Rear housing of a servo motor; it holds the rear bearing, a brake and an encoder. Datum: the joint face with the frame, distances rearward.
- Frame: bore 163 H6, 9 deep; four M10 threads on a 183 circle, first at 30°.
- Steel bearing sleeve, 68.1 outside, pressed in from the front, ending at 56. A press tool must reach the bearing's inner ring from behind.
- Brake, 142 across, seated at 40: four M6 at radius 65, first at 35°; 4 mm locating pin 57 above the axis.
- Brake plug reached from above, at 20.5; a gasketed plate, 40 square, shuts the opening with four M3 on a 30 square.
- Encoder and its cover seat at 62: two M3 at radius 28, four M4 at radius 50, first at 58°. The cover's connector turret, 42 wide, reaches 65.5 above the axis.
- Loads: 760 N radial at the bearing, 48 N m from the brake.
- Coolant splash, watertight, with a port for leak testing. It must shed heat and stay light.
- 6,000 a year.

One piece has to place bearing, brake and encoder on the frame's axis. I die-cast it in aluminium, which is light, conducts heat and brings fins and bosses at no extra step. A slide draws the opening above the brake plug. Spigot, brake seat and sleeve bore are turned from the front in one chucking, so they share an axis.

The straight side wall is about 6 mm and the back wall 4.5 mm. The sleeve sits 16 mm deep in a 68 mm bore against a shoulder; the 41 mm hole behind it passes the press tool. Each brake screw has a round pad tied to the hub by a rib. It sees only 48 / 0.065 / 4 = 185 N from holding torque.

Bosses 41 mm long carry the M10 screws, with cored pockets beside them to limit thick metal. The brake screws' holes in the back wall have flat seats for sealing washers, and an M6 thread there serves as the test port.

The part in CadQuery (millimetres):

```python
"""Rear bracket."""

import cadquery as cq
from math import cos, hypot, radians, sin, sqrt, tan

SKIM = 0.5
PITCH = {2.5: 0.45, 3: 0.5, 4: 0.7, 5: 0.8, 6: 1, 10: 1.5, 12: 1.75}
CLEARANCE = {2.5: 2.7, 3: 3.4, 4: 4.5, 5: 5.5, 6: 6.6, 10: 11}
FLANGE = 180
FLANGE_T = 18
TIE_PCD = 183
TIE_ANGLE = 30
SPIGOT_D = 162.99
SPIGOT_L = 8
ORING_D = 160
ORING_GROOVE = 2.7
ORING_FROM_FACE = 4
REAR_BEARING, REAR_BEARING_AT = (30, 62, 16, 9.5, 9), 212  # 6206
FRAME_L, FRAME_HALF, ARM_HALF, SHELL_R = 157, 89, 55, 86
FRAME_END = FLANGE_T + FRAME_L
FIN_ROWS = (0, 7, 14, 22, 30, 38, 46)
BRACKET_L, BRACKET_PLATE, BRACKET_R, BRACKET_KNEE, BRACKET_BACK, BACK_R = 62, 5.5, 84, 33.5, 51, 73
BOSS_L, BOSS_FROM, LUG_FROM, LUG_TO = 41, 27.5, 27.5, 43
BRACKET_FIN_ROWS = [row for row in FIN_ROWS if row < BOSS_FROM] + [-row for row in FIN_ROWS if row]
BRACKET_FIN_T, FIN_KNEE, FIN_TIP, FIN_TIP_R, FIN_END_R, FIN_L, FIN_BLEND = 3.3, 35, 87.5, 90, 76, 54.5, 4
BULGE_ANGLE, BULGE_W, BULGE_L = 148, 28, 58.5
PORT_R, PORT_ANGLE, PORT_SEAT = 72, 230, 47.5  # a screw shuts the port for the leak test
BULGE_WALL, PORT_PAD_D, PORT_TAP = 3.5, 16, (9.5, 11.5)
HATCH = 40
HATCH_AT = 20.5
HATCH_TOP = 89.5
HATCH_SCREWS = 30
HATCH_WINDOW, HATCH_RECESS, HATCH_RECESS_DEPTH = 22, 34.5, 10
BRACKET_BORE_R, BRACKET_WALL, BRACKET_HUB_R, HUB_RELIEF_R, TAIL_HOLE = 78.3, 4.5, 38, 44.2, 42  # the tail hole passes a press sleeve to the bearing's inner ring
SLEEVE_D = 68
SPRING_ROOM = 3
SLEEVE_END = REAR_BEARING_AT + REAR_BEARING[2] + SPRING_ROOM
BRAKE_SCREW_R = 65
BRAKE_SCREW_ANGLE = 35
BRAKE_SCREW_SEAT = 44
BRAKE_SINK_D = 12
BRAKE_PAD_D = 18
DOWEL_R = 57
DOWEL_D = 4
DOWEL_GRIP = 0.02
DOWEL_PAD_D = 11
HATCH_TAP = (7, 8.3)
BRAKE_D = 142
BRAKE_END = 215
COVER_FLANGE_R = 46
COVER_HALF = 48
COVER_FLAT = 22
COVER_SCREW_R, COVER_SCREW_ANGLE, COVER_LUG = 50, 58, 5.6
CUP_WALL = 3.2
TURRET_W, TURRET_FLANGE_W, TURRET_TOP = 40, 42, 65.5
COVER_TAP = (8.5, 10.5)
WING_R = 28


def polar(radius, angle):
    return radius * cos(radians(angle)), radius * sin(radians(angle))


def circle_of(radius, count, start=0):
    return [polar(radius, start + k * 360 / count) for k in range(count)]


def square_of(side, x=0, y=0):
    return [(x + i * side / 2, y + j * side / 2) for i, j in ((1, 1), (-1, 1), (-1, -1), (1, -1))]


def lean(length, angle):
    return length * tan(radians(angle))


TIES = circle_of(TIE_PCD / 2, 4, TIE_ANGLE)
COVER_SCREWS = circle_of(COVER_SCREW_R, 4, COVER_SCREW_ANGLE)
BRAKE_SCREWS = circle_of(BRAKE_SCREW_R, 4, BRAKE_SCREW_ANGLE)
WINGS = circle_of(WING_R, 2)
DOWEL, PORT = (0, DOWEL_R), polar(PORT_R, PORT_ANGLE)


def half_section(points):
    """The half section of a round piece, from (radius, z) points."""
    return cq.Workplane("XZ").polyline(points).close()


def rounded_box(x0, x1, y0, y1, corner):
    return (
        cq.Sketch()
        .push([((x0 + x1) / 2, (y0 + y1) / 2)])
        .rect(abs(x1 - x0), abs(y1 - y0))
        .reset()
        .vertices()
        .fillet(corner)
    )


def level(z, angle=0):
    return cq.Workplane(cq.Plane((0, 0, z), (*polar(1, angle), 0), (0, 0, 1)))


def top_face(height):
    """The plane that looks up (+Y) at that height; its y runs toward the front (-Z)."""
    return cq.Workplane(cq.Plane((0, height, 0), (1, 0, 0), (0, 1, 0)))


def tapped_holes(spots, d, depths):
    """Blind tapped holes from the spots down: thread, tap drill and drill point."""
    thread, drilled = depths
    core = round(d - PITCH[d], 1) / 2
    hole = half_section([(0, 0), (d / 2, 0), (d / 2, -thread), (core, -thread), (core, -drilled), (0, -drilled - lean(core, 20))]).revolve().val()
    return spots.eachpoint(lambda loc: hole.moved(loc), True)


def spigot_profile(face, way):
    """A housing spigot with its O-ring groove, from the joint face to the tip."""
    r, root = SPIGOT_D / 2, ORING_D / 2
    steps = [(r, 0), (r, ORING_FROM_FACE - ORING_GROOVE / 2), (root, ORING_FROM_FACE - ORING_GROOVE / 2), (root, ORING_FROM_FACE + ORING_GROOVE / 2),
             (r, ORING_FROM_FACE + ORING_GROOVE / 2), (r, SPIGOT_L - 0.6), (r - 0.6, SPIGOT_L)]
    return [(radius, face + way * z) for radius, z in steps]


def cover_seat(start, end, grow):
    """The encoder cover's seat without the part under its turret, as a drafted block, `grow` larger at its start."""
    x = COVER_SCREWS[0][0]
    seat = half_section([(0, start), (COVER_FLANGE_R + grow, start), (COVER_FLANGE_R + grow - lean(end - start, 1.5), end), (0, end)]).revolve()
    block = rounded_box(-COVER_FLAT - grow, x + COVER_LUG + grow, 0, COVER_HALF + grow, 3)
    for angle in range(0, 360, 90):
        seat = seat.union(level(start, angle).placeSketch(block).extrude(end - start, taper=1.5))
    return seat


def bracket_fin(row):
    """A side fin: straight to its knee, then sloping in, and rounded into a low rib on the back wall."""
    tip, end, root = min(FIN_TIP, sqrt(FIN_TIP_R**2 - row**2)), sqrt(FIN_END_R**2 - row**2), COVER_FLANGE_R
    drafted = (
        level(0)
        .placeSketch(rounded_box(30, 100, row - BRACKET_FIN_T / 2, row + BRACKET_FIN_T / 2, 1))
        .extrude(FIN_L + 1, taper=0.75)
    )
    return (
        cq.Workplane("XZ", origin=(0, row + BRACKET_FIN_T, 0))
        .polyline([(root, 1), (tip, 1), (tip - lean(FIN_KNEE, 1), FIN_KNEE), (end, FIN_L), (root + 1.5, FIN_L), (root, BRACKET_BACK - 1)])
        .close()
        .extrude(2 * BRACKET_FIN_T)
        .edges("|Y")
        .filter(lambda e: e.Center().x > end - 1 and e.Center().z > 1.5)
        .fillet(FIN_BLEND)
        .intersect(drafted)
        .edges()
        .filter(lambda e: e.Length() > 10 and e.Center().x > end and 2 < e.Center().z < BRACKET_BACK - 1)
        .fillet(0.7)
    )


def bracket_bulge():
    """A raised part of the back wall, between its rim and the cover's seat."""
    start = BRACKET_BACK - 1
    return (
        level(start, BULGE_ANGLE)
        .placeSketch(rounded_box(BRACKET_HUB_R, BRACKET_R, -BULGE_W / 2, BULGE_W / 2, 2))
        .extrude(BULGE_L - start, taper=3)
        .intersect(level(start).circle(BACK_R - 0.25).extrude(BULGE_L - start, taper=3))
        .edges()
        .filter(lambda e: e.Center().z > start + 1 and hypot(e.Center().x, e.Center().y) > COVER_FLANGE_R)
        .fillet(1.5)
    )


def bulge_core(floor):
    """Hollows the bulge, round a boss for the cover's screw."""
    half, top = BULGE_W / 2 - BULGE_WALL, BULGE_L - BULGE_WALL + 0.5
    return (
        level(floor - 1, BULGE_ANGLE)
        .placeSketch(rounded_box(BRACKET_HUB_R + 2, BACK_R - BULGE_WALL - 1, -half, half, 3))
        .extrude(top - floor + 1, taper=3)
        .cut(level(top).moveTo(*COVER_SCREWS[1]).circle(8.5 / 2).extrude(floor + 2 - top, taper=3))
    )


BRAKE_SEAT = BRAKE_END - FRAME_END
SLEEVE_SEAT = SLEEVE_END - FRAME_END


def bracket_room():
    """The inside of the rear bracket as cast."""
    front, floor, seat, relief = -SPIGOT_L - SKIM, BRACKET_BACK - BRACKET_WALL, BRAKE_SEAT - SKIM, BRACKET_L - 3
    bore = SLEEVE_D / 2 - 0.3
    room = (
        half_section([(0, front), (BRACKET_BORE_R, front), (BRACKET_BORE_R - 1.1, BRACKET_KNEE + 2), (BACK_R - 2.5, floor), (HUB_RELIEF_R, floor), (HUB_RELIEF_R - 0.6, relief), (BRACKET_HUB_R + 0.9, relief),
                      (BRACKET_HUB_R, seat), (bore, seat), (bore - 0.8, SLEEVE_SEAT - SKIM), (TAIL_HOLE / 2, SLEEVE_SEAT - SKIM), (TAIL_HOLE / 2 - 0.5, BRACKET_L + SKIM), (0, BRACKET_L + SKIM)])
        .revolve()
        .edges("%CIRCLE")
        .filter(lambda e: e.radius() > BRACKET_HUB_R and e.Center().z > floor - 0.1)
        .fillet(1.2)
    )
    pad = brake_pad(seat, floor, relief)
    for k in range(4):
        room = room.cut(pad.rotate((0, 0, 0), (0, 0, 1), BRAKE_SCREW_ANGLE + k * 90))
    return (
        room
        .cut(level(floor + 1).moveTo(*DOWEL).circle(DOWEL_PAD_D / 2).extrude(seat - 1 - floor, taper=3))
        .cut(level(floor + 1).moveTo(*PORT).circle(PORT_PAD_D / 2).extrude(BRAKE_SEAT - floor, taper=3))
        .union(bulge_core(floor))
    )


def brake_pad(seat, floor, relief):
    """A round pad for the brake, tied to the hub by a rib."""
    rib = level(relief + 1).placeSketch(rounded_box(BRACKET_HUB_R - 3, BRAKE_SCREW_R, -2.5, 2.5, 1.5)).extrude(seat + 1 - relief, taper=2)
    return level(floor + 1).moveTo(BRAKE_SCREW_R, 0).circle(BRAKE_PAD_D / 2).extrude(seat - 1 - floor, taper=3).union(rib)


def hatch_core():
    """The window and the recess between the screws under the access plate, drawn by a slide."""
    half, arm, height = HATCH_WINDOW / 2 + 0.2, HATCH_RECESS / 2, HATCH_TOP + 4
    core = top_face(height).placeSketch(rounded_box(-half, half, -HATCH_AT - half, half - HATCH_AT, 4)).extrude(-22, taper=2.5)
    for x, z in ((arm, half + 0.6), (half + 0.6, arm)):
        recess = rounded_box(-x, x, -HATCH_AT - z, z - HATCH_AT, 2.5)
        core = core.union(top_face(height).placeSketch(recess).extrude(-4 - HATCH_RECESS_DEPTH, taper=3))
    return core


def tie_cores():
    """The four screw holes, left as cast."""
    return level(-SKIM).pushPoints(TIES).circle(CLEARANCE[10] / 2 + lean(BOSS_L, 1.5)).extrude(BOSS_L + SKIM, taper=1.5)


def bracket_outside():
    back = BRACKET_L + SKIM
    spigot = SPIGOT_D / 2 + SKIM
    outside = half_section([(0, -SPIGOT_L - SKIM), (spigot - 0.2, -SPIGOT_L - SKIM), (spigot + 0.1, -SKIM), (SHELL_R, -SKIM), (SHELL_R - 0.2, BRACKET_PLATE), (BRACKET_R, BRACKET_PLATE),
                            (BRACKET_R - 0.7, BRACKET_KNEE), (BACK_R, BRACKET_BACK), (0, BRACKET_BACK)]).revolve()
    for angle in range(0, 360, 90):
        plate = rounded_box(40, FRAME_HALF, -LUG_TO if angle == 90 else -ARM_HALF, ARM_HALF, 2)
        boss = rounded_box(40, FRAME_HALF, BOSS_FROM, ARM_HALF, 2)
        outside = (
            outside
            .union(level(-SKIM, angle).placeSketch(plate).extrude(BRACKET_PLATE + SKIM, taper=1.5))
            .union(level(-SKIM, angle).placeSketch(boss).extrude(BOSS_L + SKIM, taper=1.5))
        )
    lug = rounded_box(LUG_FROM, LUG_TO + 1, 55, FRAME_HALF, 2)
    hatch = rounded_box(-HATCH / 2 - 1.2, HATCH / 2 + 1.2, 55, HATCH_TOP + 1.1, 2)
    outside = (
        outside
        .union(level(-SKIM).placeSketch(lug).extrude(BOSS_L + SKIM, taper=1.5))
        .union(level(-SKIM).placeSketch(hatch).extrude(BOSS_L + SKIM, taper=1))
    )
    for row in BRACKET_FIN_ROWS:
        fin = bracket_fin(row)
        outside = outside.union(fin).union(fin.rotate((0, 0, 0), (0, 0, 1), 180))
    turret = rounded_box(-TURRET_FLANGE_W / 2 - 0.3, TURRET_FLANGE_W / 2 + 0.3, 20, TURRET_TOP + 0.3, 1.5)
    outside = (
        outside
        .union(cover_seat(BRACKET_BACK - 1, back, 0.3))
        .union(bracket_bulge())
        .union(level(BRACKET_KNEE).moveTo(*PORT).circle((BRAKE_SINK_D + 1.4) / 2).extrude(PORT_SEAT + SKIM - BRACKET_KNEE, taper=3))
        .union(level(BRACKET_BACK - 1).placeSketch(turret).extrude(back - BRACKET_BACK + 1, taper=1.5))
    )
    # Cored from the back
    cup = rounded_box(CUP_WALL - TURRET_W / 2, TURRET_W / 2 - CUP_WALL, COVER_FLANGE_R + 1, TURRET_TOP - 4, 3)
    lug_pocket = rounded_box(LUG_FROM + 3.5, LUG_TO - 2.5, FRAME_HALF - 14, FRAME_HALF - 4, 3)
    outside = (
        outside
        .cut(level(back).placeSketch(cup).extrude(BRACKET_BACK - back, taper=3))
        .cut(level(BRACKET_BACK).pushPoints(BRAKE_SCREWS).circle((BRAKE_SINK_D - 0.6) / 2).extrude(BRAKE_SCREW_SEAT + SKIM - BRACKET_BACK, taper=3))
        .cut(level(BRAKE_SCREW_SEAT + SKIM).pushPoints(BRAKE_SCREWS).circle((CLEARANCE[6] - 0.6) / 2).extrude(BRAKE_SEAT - 2 * SKIM - BRAKE_SCREW_SEAT, taper=3))
        .cut(level(BRACKET_BACK).moveTo(*PORT).circle((BRAKE_SINK_D - 0.6) / 2).extrude(PORT_SEAT + SKIM - BRACKET_BACK, taper=3))
        .cut(level(PORT_SEAT + SKIM).moveTo(*PORT).circle(4.4 / 2).extrude(BRAKE_SEAT + 2 - PORT_SEAT, taper=3))
        .cut(level(back).pushPoints(COVER_SCREWS).circle(3 / 2).extrude(-COVER_TAP[0], taper=3.3))
        .cut(level(BRACKET_BACK).moveTo(*DOWEL).circle((DOWEL_D - 0.8) / 2).extrude(BRAKE_SEAT + 2 - BRACKET_BACK, taper=2.5))
        .cut(level(BOSS_L).placeSketch(lug_pocket).extrude(BRACKET_PLATE - BOSS_L, taper=1.6))
    )
    boss_pocket = rounded_box(FRAME_HALF - 13.5, FRAME_HALF - 4, BOSS_FROM + 3, BOSS_FROM + 10.5, 3)
    for angle in range(0, 360, 90):
        outside = (
            outside
            .cut(level(BOSS_L, angle).placeSketch(boss_pocket).extrude(-32, taper=1.6))
            .cut(level(BOSS_L, angle).moveTo(TIES[0][0] - 11.5, ARM_HALF - 6.5).circle(6.6 / 2).extrude(-32, taper=1.7))
        )
    return outside


def bracket_casting():
    return bracket_outside().cut(bracket_room()).cut(hatch_core()).cut(tie_cores())


BRACKET_BORE = [(BRAKE_D / 2 + 2, BRAKE_SEAT - 1), (BRAKE_D / 2 + 0.5, BRAKE_SEAT), (SLEEVE_D / 2 + 0.5, BRAKE_SEAT), (SLEEVE_D / 2, BRAKE_SEAT + 0.5), (SLEEVE_D / 2, SLEEVE_SEAT), (TAIL_HOLE / 2 - 1, SLEEVE_SEAT)]
HATCH_TAPS = square_of(HATCH_SCREWS, 0, HATCH_AT)

top = top_face(HATCH_TOP)
bracket = (
    bracket_casting()
    .cut(half_section([(FLANGE, 0), *spigot_profile(0, -1), (0, -SPIGOT_L), (0, -10), (FLANGE, -10)]).revolve())
    .cut(half_section([(0, BRAKE_SEAT - 1), *BRACKET_BORE, (0, SLEEVE_SEAT)]).revolve())
    .cut(level(BRACKET_L).circle(FLANGE / 2).extrude(2))
    .cut(top.placeSketch(rounded_box(-HATCH, HATCH, -BRACKET_BACK, 5, 1)).extrude(4))
    .cut(level(BRAKE_SEAT).pushPoints(BRAKE_SCREWS).circle(CLEARANCE[6] / 2).extrude(BRACKET_BACK - BRAKE_SEAT))
    .cut(level(BRAKE_SCREW_SEAT).pushPoints(BRAKE_SCREWS).circle(BRAKE_SINK_D / 2).extrude(BRACKET_L - BRAKE_SCREW_SEAT))
    .cut(level(PORT_SEAT).moveTo(*PORT).circle(BRAKE_SINK_D / 2).extrude(BRACKET_L - PORT_SEAT))
    .cut(tapped_holes(level(PORT_SEAT).pushPoints([PORT]), 6, PORT_TAP))
    .cut(level(BRAKE_SEAT).moveTo(*DOWEL).circle((DOWEL_D - DOWEL_GRIP) / 2).extrude(BRACKET_BACK - BRAKE_SEAT))
    .cut(level(SLEEVE_SEAT).pushPoints(WINGS).circle(3 / 2).extrude(BRACKET_L - SLEEVE_SEAT))
    .cut(tapped_holes(level(BRACKET_L).pushPoints(COVER_SCREWS), 4, COVER_TAP))
    .cut(tapped_holes(top.pushPoints([(x, -z) for x, z in HATCH_TAPS]), 3, HATCH_TAP))
)

result = bracket
```
